A bright nose cap covers the nut on each propeller of a toy quadcopter and must come off by hand, without tools, to change the propeller. From the front face of the propeller's hub, which is 13.7 mm across, the parts to be covered are: a 9.2 mm groove up to 2 mm, holding a 9 × 1.5 mm O-ring; a flange of 11.2 mm from 2 to 3 mm; an M3 nut, 5.5 mm across flats, up to 7 mm; and the shaft's end at 8 mm. It spins at up to 5,000 rpm, and carries 1.6 N on its tip when the craft is laid upside down. The yearly number is 400,000.

The O-ring can do the holding, so the cap needs no clip or thread. An 11.5 mm bore leaves the 1.5 mm ring a gap of 1.15 mm and squeezes it by 23%: enough grip to hold, little enough to pull off. A small flare at the mouth leads the ring in.

The cap is 14 mm across and 16.8 mm long, round about the shaft's axis so that it runs true, and it ends 0.2 mm short of the hub. The hub turns with it, so the two can't rub: a cap that is pushed further on merely comes to rest against the hub. Its wall is about 1.2 mm, 1.5 mm at the tip where the craft rests.

It is moulded in ABS, which takes chrome plating well. The bore is masked, because plating there would change the squeeze on the ring.

The model, in OpenSCAD:

```openscad
// Spinner. z = 0 is its tip, and +z runs toward the propeller, whose hub has its front face at z = 17.

$fn = 96;

HUB_Z = [17, 26];
SPINNER_BORE = 11.5;
SPINNER = [[7, HUB_Z[0] - 0.2], [6.4, 11.5], [4.5, 6], [2.1, 1.6]];  // radius, z
SPINNER_WALL = 1.2;
STEPS = 16;  // facets between two points of a curve

base = SPINNER[0][1];
bore = SPINNER_BORE / 2;
inside = [
    [bore, base - 2.8],
    for (i = [1 : len(SPINNER) - 1]) SPINNER[i] + [-SPINNER_WALL, 0.5],
    [0, 1.5]
];

// Tangents of a smooth cubic through p, where tangent i - 1 is a + c * tangent i
function tangents(p, a, end, c = 0, i = 1) =
    i == len(p) - 1 ? [a + c * end, end] :
    let (
        u = 1 / norm(p[i] - p[i - 1]),
        v = 1 / norm(p[i + 1] - p[i]),
        d = u * c + 2 * (u + v),
        r = 3 * (u * u * (p[i] - p[i - 1]) + v * v * (p[i + 1] - p[i])),
        rest = tangents(p, (r - u * a) / d, end, -v / d, i + 1)
    )
    concat([a + c * rest[0]], rest);

// Point at t = 0..1 between p and q, with tangents m and n
function hermite(p, q, m, n, t) =
    let (h = norm(q - p), s = 1 - t)
    s * s * (1 + 2 * t) * p + t * t * (1 + 2 * s) * q
    + h * t * s * (s * m - t * n);

// Curve through the points p, with the given tangents at its ends
function spline(p, start, end) =
    let (m = tangents(p, start, end))
    [
        for (i = [0 : len(p) - 2], k = [0 : STEPS - 1])
            hermite(p[i], p[i + 1], m[i], m[i + 1], k / STEPS),
        p[len(p) - 1]
    ];

function reverse(p) = [for (i = [len(p) - 1 : -1 : 0]) p[i]];

module spinner() {
    rotate_extrude()
        polygon(concat(
            spline(concat(SPINNER, [[0, 0]]), [-0.03, -1], [-1, 0]),
            reverse(spline(inside, [-0.06, -1], [-1, 0])),
            [[bore, base - 0.3], [bore + 0.2, base]]
        ));
}

spinner();
```
